Design the inner half of the cuff round a child's left thigh. Heights are below the hip axis; widths are from the leg's middle, toward the other leg.

- A knee bar, 25 mm wide and 3 mm thick, runs upright at the side, with its faces at 62.5 and 65.5 mm. Two M5 screws hold it, at heights 177 and 203 mm. It brings in 17.5 N m when the knee meets its limit.
- The outer half of the cuff comes round behind and lies outside yours. Its 1.5 mm sheet has its middle 66 mm behind the bar's centre line at height 150, and leans 6°, nearer to the leg lower down. Two M4 knobs pass through its 16 mm slots on the leg's middle, at heights 120 and 180 mm.
- Padding lies inside. The other leg is near: stay within 75 mm.
- The calf's cuff swings up behind when the knee bends, so end above 200 mm there.

200 a year.

At 200 a year a mould doesn't pay, so this is sheet, cut by laser and bent. The two screws are 26 mm apart, and 17.5 N m puts about 670 N on each. In 1.5 mm sheet that is 670 / (5 × 1.5) = 90 MPa at the hole, under half the yield of 5052-H32, which also takes tight bends.

The front part lies on the bar's outer face. Just behind the bar two small bends step the sheet inward by 3 mm, so its inner face is level with the bar's and the padding lies flat. A wide bend of 34 mm radius then leads round the thigh to the back, which leans 6° like its partner.

The shell ends 14 mm past the leg's middle, enough to carry two 5.4 mm holes for M4 press nuts. The partner's slots slide over these. The side runs from 102 to 215 mm below the hip, past both screws; the back stops at 190 mm, clear of the calf's cuff.

The model, in build123d:

```python
"""Left inner thigh shell."""

import math
from collections import namedtuple
from build123d import *

BAR_T = 3
SHELL_T = 1.5
M4_HOLE = 4.5
M5_HOLE = 5.5
CLINCH_HOLE = {4: 5.4, 5: 6.4}  # for self-clinching nuts M4 and M5
SLIDE_ROOM = 0.5
SHANK_BAR_W, KNEE_SET = 52, 7  # above the knee the arms step outward by KNEE_SET, since the thigh is wider
KNEE_ARM_W = SHANK_BAR_W + BAR_T + SLIDE_ROOM
THIGH_BAR_W = KNEE_ARM_W + KNEE_SET
THIGH_LOW_SCREWS = (-177, -203)
Cuff = namedtuple("Cuff", "bar_w mid depth lean corner liner_w flap_w front front_r knobs ring_x heads")
THIGH_CUFF = Cuff(THIGH_BAR_W, mid=-150, depth=66, lean=6, corner=34, liner_w=54, flap_w=72.5, front=60, front_r=54, knobs=(-120, -180), ring_x=-12, heads=3)
SHELL_FRONT, JOGGLE_X, JOGGLE_R = 17, (-14, -22), 1.5 * SHELL_T
SHELL_LAP, KNOB_TRAVEL = 14, 16  # the knobs' slots set the cuff 8 wider or narrower
THIGH_INNER_EDGE = [(0, -102, 4), (4, -102, 3), (4, -190, 3), (3.3, -190, 50), (2.5, -215, 40), (0, -215, 4)]
Bend = namedtuple("Bend", "start way angle radius length axis k")


def turned(vector, axis, angle):
    return vector.rotate(Axis((0, 0, 0), axis), angle)


class Sheet:
    """A sheet that runs round formers, as a belt runs round pulleys. A former is (x, y, radius, lean): radius to the middle of the sheet,
    positive for a left turn, 0 at the two ends; lean tips its axis back from z at the height mid. on: where this x, y and z lie in the piece."""

    def __init__(self, t, formers, brake=False, mid=0, on=Plane.XY):
        self.t, self.on, self.bends, self.flat = t, on, [], None
        formers = [(*f, 0, 0)[:4] for f in formers]
        formers = [(Vector(x, y, mid), -r, turned(Vector(0, 0, 1), (0, 1, 0), -lean)) for x, y, r, lean in formers]
        (start, _, up), runs = formers[0], [self.run(a, b) for a, b in zip(formers, formers[1:])]
        self.faces = [Plane(start, x_dir=up.cross(runs[0]), z_dir=runs[0])]
        self.stations = [(Vector(), Vector(0, 1), start, up)]
        for (centre, radius, up), normal in zip(formers[1:-1], runs[1:]):
            face, side = self.faces[-1], math.copysign(1, radius)
            forward = up.cross(face.z_dir)
            angle = math.degrees(math.atan2(-side * normal.dot(forward), normal.dot(face.z_dir))) % 360
            touch = centre - face.z_dir * (centre - face.origin).dot(face.z_dir)
            axis = Axis(touch + face.z_dir * radius, up * -side)
            start, way = face.to_local_coords(touch), Vector(forward.dot(face.x_dir), forward.dot(face.y_dir))
            k = 0.5 if not brake or abs(radius) > 3.5 * t else 0.43 if abs(radius) > 1.5 * t else 0.38
            length = math.radians(angle) * (abs(radius) + (k - 0.5) * t)
            arm = touch - axis.position
            origin = axis.position + turned(face.origin - forward * length - axis.position, axis.direction, angle)
            self.bends.append(Bend(start, way, side * angle, abs(radius), length, axis, k))
            self.faces.append(Plane(origin, x_dir=turned(face.x_dir, axis.direction, angle), z_dir=turned(face.z_dir, axis.direction, angle)))
            self.stations.append((start + way * length / 2, Vector(-way.Y, way.X), axis.position + turned(arm, axis.direction, angle / 2), up))
        (end, _, up), face = formers[-1], self.faces[-1]
        spot = face.to_local_coords(end)
        self.stations.append((Vector(spot.X, spot.Y), Vector(up.dot(face.x_dir), up.dot(face.y_dir)), end, up))
        self.length = spot.X

    @staticmethod
    def run(a, b):
        """The normal of the straight run from one former to the next."""
        (p, r, u), (q, s, v) = a, b
        span = q - p
        if u.cross(v).length > 1e-6:
            normal = u.cross(v).normalized()
            return normal * math.copysign(1, u.cross(normal).dot(span))
        span -= u * span.dot(u)
        return turned(span.normalized().cross(u), u, math.degrees(math.asin((s - r) / span.length)))

    def at(self, station, height):
        """The point of the flat at a station and a height."""
        n = min(int(station), len(self.stations) - 2)
        a, b = (flat + along * (height - point.Z) / up.Z for flat, along, point, up in self.stations[n:n + 2])
        spot = a + (b - a) * (station - n)
        return spot.X, spot.Y

    def spot(self, face, *point):
        """The point of the flat that comes to lie at a point of the piece, on that straight run."""
        spot = self.faces[face].to_local_coords(self.on.to_local_coords(Vector(point)))
        return spot.X, spot.Y

    def outline(self, rows):
        return [(*self.at(station, height), radius) for station, height, radius in rows]

    def cut_as(self, sketch):
        self.flat = sketch.face()
        return self

    def curved(self, zone, face, bend):
        """The part of the flat that lies in a bend, wrapped round its former."""
        across = Vector(-bend.way.Y, bend.way.X)
        edges = [[((p - bend.start).dot(bend.way) / bend.length, (p - bend.start).dot(across)) for p in e.positions([i / 40 for i in range(41)])] for e in zone.edges()]
        steps = [pair for edge in edges for pair in zip(edge, edge[1:]) if abs(pair[1][0] - pair[0][0]) > 1e-7]

        def limits(f):
            hits = [v + (w - v) * (f - a) / (b - a) for (a, v), (b, w) in steps if min(a, b) - 1e-6 <= f <= max(a, b) + 1e-6]
            return min(hits), max(hits)

        def section(f, low, high, thick):
            corners = [face.from_local_coords(bend.start + across * v + Vector(0, 0, z * thick / 2)) for v, z in ((low, -1), (high, -1), (high, 1), (low, 1))]
            return Wire.make_polygon(corners).rotate(bend.axis, abs(bend.angle) * f)

        count = max(4, round(bend.length / 4), round(abs(bend.angle) / 10))
        rows = [(i / count, *limits(i / count)) for i in range(count + 1)]
        low, high = min(r[1] for r in rows), max(r[2] for r in rows)
        if all(abs(r[1] - low) + abs(r[2] - high) < 1e-4 for r in rows):
            return Solid.revolve(section(0, low, high, self.t), abs(bend.angle), bend.axis)
        barrel = Solid.revolve(section(0, low - 2, high + 2, self.t), abs(bend.angle), bend.axis)
        return (barrel & Solid.make_loft([section(*row, self.t + 1) for row in rows])).solid()

    def folded(self):
        def parted(faces, point, way):
            halves = [f.split(Plane(point, z_dir=way), keep=Keep.BOTH) for f in faces]
            return [[f for half in halves if half[i] for f in (half[i] if isinstance(half[i], list) else half[i].faces()) if f.area > 1e-3] for i in (1, 0)]

        def straight(faces, face):
            return [Solid.extrude(face.offset(-self.t / 2).location * f, face.z_dir * self.t) for f in faces]

        solids, rest = [], [self.flat]
        for face, bend in zip(self.faces, self.bends):
            level, rest = parted(rest, bend.start, bend.way)
            zones, rest = parted(rest, bend.start + bend.way * bend.length, bend.way)
            solids += straight(level, face) + [self.curved(zone, face, bend) for zone in zones]
        solids += straight(rest, self.faces[-1])
        return solids[0].fuse(*solids[1:], tol=1e-4).clean().solid().transform_shape(self.on.reverse_transform)


def rounded(corners):
    """The face within corners (x, y, radius)."""
    with BuildSketch() as sketch:
        with BuildLine():
            FilletPolyline([c[:2] for c in corners], radius=[c[2] for c in corners], close=True)
        make_face()
    return sketch.face()


def rear_of(cuff, inward=0):
    """The back of a cuff, on the middle of its outer half shell or so far inside it; z points backward."""
    back = turned(Vector(-1, 0, 0), (0, 1, 0), -cuff.lean)
    return Plane(Vector(-cuff.depth, 0, cuff.mid) - back * inward, x_dir=(0, 1, 0), z_dir=back)


def rear_former(cuff, inward, y, radius):
    """The former of a corner behind the leg, for a sheet that lies so far inside the outer half shell."""
    return -cuff.depth + (inward + abs(radius)) / math.cos(math.radians(cuff.lean)), y, radius, cuff.lean


def knob_places(cuff, inward):
    return [rear_of(cuff, inward).location * Pos(0, cuff.mid - z) for z in cuff.knobs]


def half_shell(cuff, side, edge, screws):
    """Drawn for a right leg, and mirrored at the end for a left one. The half on the -y side (side -1) lies outside at the back and has the slots; the other carries the knobs' nuts."""
    channel = cuff.bar_w + BAR_T + SHELL_T / 2
    wall, inward = channel - BAR_T, SHELL_T * (side > 0)
    sheet = Sheet(SHELL_T, [(SHELL_FRONT, side * channel), (JOGGLE_X[0], side * (channel - JOGGLE_R), side * JOGGLE_R), (JOGGLE_X[1], side * (wall + JOGGLE_R), -side * JOGGLE_R),
                            rear_former(cuff, inward, side * (wall - cuff.corner), side * cuff.corner), rear_former(cuff, inward, -side * SHELL_LAP, 0)], brake=True, mid=cuff.mid)
    with BuildSketch() as flat:
        add(rounded(sheet.outline(edge)))
        with Locations(*[sheet.spot(0, 0, 0, z) for z in screws]):
            Circle(M5_HOLE / 2, mode=Mode.SUBTRACT)
        for place in knob_places(cuff, inward):
            with Locations(sheet.spot(3, *place.position)):
                if side > 0:
                    Circle(CLINCH_HOLE[4] / 2, mode=Mode.SUBTRACT)
                else:
                    SlotCenterToCenter(KNOB_TRAVEL, M4_HOLE, rotation=Vector(1, 0).get_signed_angle(sheet.bends[2].way, Vector(0, 0, 1)), mode=Mode.SUBTRACT)
    return sheet.cut_as(flat.sketch)


def thigh_inner_shell():
    return half_shell(THIGH_CUFF, 1, THIGH_INNER_EDGE, THIGH_LOW_SCREWS)


sheet = thigh_inner_shell()
left = True

with BuildPart() as part:
    add(sheet.folded())
    if left:
        mirror(about=Plane.XZ, mode=Mode.REPLACE)

result = part.part
```
